- Fills the space between a bath's head plate and the control housing above, and screens it from splashes.
- Datum: on the plate's top, midway between the front two of four M4 studs; x right, y rearward, z up, mm.
- Studs at (±64, 0) and (±64, 118). Each has a spacer, 8 across and 20 high, on which this part rests. The housing's floor lies on it and nuts clamp both.
- Pump motor, heater terminals and the sensors' leads rise through x = -57 to 47, y = 13 to 86. They are in place first.
- Two pipes, 12.7 across, run out rearward at x = ±40, z = 13, from a bracket that ends at y = 157.5. They too are in place first.
- A cable bushing, 20.7 across, reaches below the housing's floor at (58, 144).
- An earth lead attaches at (-8, 105).
- The plate's nuts at x = ±82 must stay reachable; their corners come in to x = ±78.
- Warm, damp surroundings. 2,000 a year.

This is a shallow box, open below, that drops over parts already fitted. It is laser-cut from 1.52 mm steel and folded on four sides, then powder-coated against the damp.

The top rests on the 20 mm spacers, so that the nuts' clamping force goes through them and not through the thin walls. The walls come down 21 mm from the top face and close the gap to within 0.5 mm of the plate. At the full 21.5 mm they would have no play: a wall folded slightly too deep would stand on the plate before the top met its spacers, and take the nuts' force.

It is 148 mm wide, which leaves 4 mm to the corners of the plate's nuts. The head can be unbolted with the riser in place. At 172 mm long, its rear wall stands just behind the pipe bracket.

A 118 × 84 mm window passes the motor, terminals and leads with at least 5 mm round them. Two 14 mm slots in the rear wall are open at the bottom, so the riser can be lowered over the pipes, and condensate can run out there. A 22 mm hole clears the cable bushing, and a 4 mm hole takes a clinched earth stud. The stud is pressed in before coating, with its thread capped, so that it bites into bare steel.

The model, in OpenSCAD:

```openscad
// Riser. Its top face is z = 0, which is 21.52 above the brief's datum; y = 0 is 3 behind that datum.

$fn = 96;

HEAVY = 1.52;
PLATE_T = 2.66;
PLAY = 0.2;
GASKET_GAP = 1.5;
DECK_Z = 420;
PLATE_Z = DECK_Z + GASKET_GAP;
PLATE_TOP = PLATE_Z + PLATE_T;
RISER_W = 148;
RISER_L = 172;
RISER_Y = 73;
SPACER_H = 20;
WALL_GAP = 0.5;  // between walls and plate, so that the top surely meets its spacers
RISER_STUDS = [for (x = [-64, 64], y = [-3, 115]) [x, y]];
FLOOR_Z = PLATE_TOP + SPACER_H + HEAVY;
WINDOW_AT = [-5, 47];
WINDOW = [118, 84];
CABLE_AT = [58, 141];
BUSHING_D = 20;
PORT_X = 40;
NECK_D = 12.7;
RISER_EARTH_AT = [-8, 102];
eps = 0.01;

// A rectangle on y = 0 with its two lower corners rounded.
module trough(w, h, r) {
    hull() {
        for (x = [-1, 1])
            translate([x * (w / 2 - r), r]) circle(r);
        translate([-w / 2, r]) square([w, h - r]);
    }
}

// Section of a sheet t thick, bent up at both sides.
module bent(w, h, t) {
    difference() {
        trough(w, h, 2 * t);
        translate([0, t]) trough(w - 2 * t, h - t + eps, t);
    }
}

// A floor on z = 0 with two walls that run along y.
module channel(w, length, h, t) {
    rotate([90, 0, 0])
        linear_extrude(length, center = true)
            bent(w, h, t);
}

// The upper part of a channel's walls, clear of the bends.
module flaps(w, length, h, t) {
    rotate([90, 0, 0])
        linear_extrude(length, center = true)
            intersection() {
                bent(w, h, t);
                translate([-w / 2 - 1, 2.5 * t]) square([w + 2, h]);
            }
}

// A floor on z = 0 with four walls, which nearly meet at the corners.
module tray(w, length, h, t) {
    for (side = [[w, length, 0], [length, w, 90]])
        rotate([0, 0, side[2]]) {
            channel(side[0], side[1] - 4 * t, h, t);
            flaps(side[0], side[1] - 2 * t - PLAY, h, t);
        }
}

module holes(places, d, depth) {
    for (p = places)
        translate(p) cylinder(d = d, h = 2 * depth, center = true);
}

// Openings in the riser's top for the motor and leads, the studs and the cable bushing.
module floor_cuts(cable_d) {
    translate(WINDOW_AT) cube([WINDOW[0], WINDOW[1], 8], center = true);
    holes(RISER_STUDS, 4.5, 4);
    holes([CABLE_AT], cable_d, 4);
}

difference() {
    translate([0, RISER_Y, 0])
        rotate([180, 0, 0])
            tray(RISER_W, RISER_L, FLOOR_Z - PLATE_TOP - WALL_GAP, HEAVY);
    floor_cuts(BUSHING_D + 2);
    holes([RISER_EARTH_AT], 4, 2 * HEAVY);
    // the two pipes pass, and condensate runs out
    for (x = [-PORT_X, PORT_X])
        translate([x, RISER_Y + RISER_L / 2, 0])
            cube([NECK_D + 1.3, 10, 60], center = true);
}
```
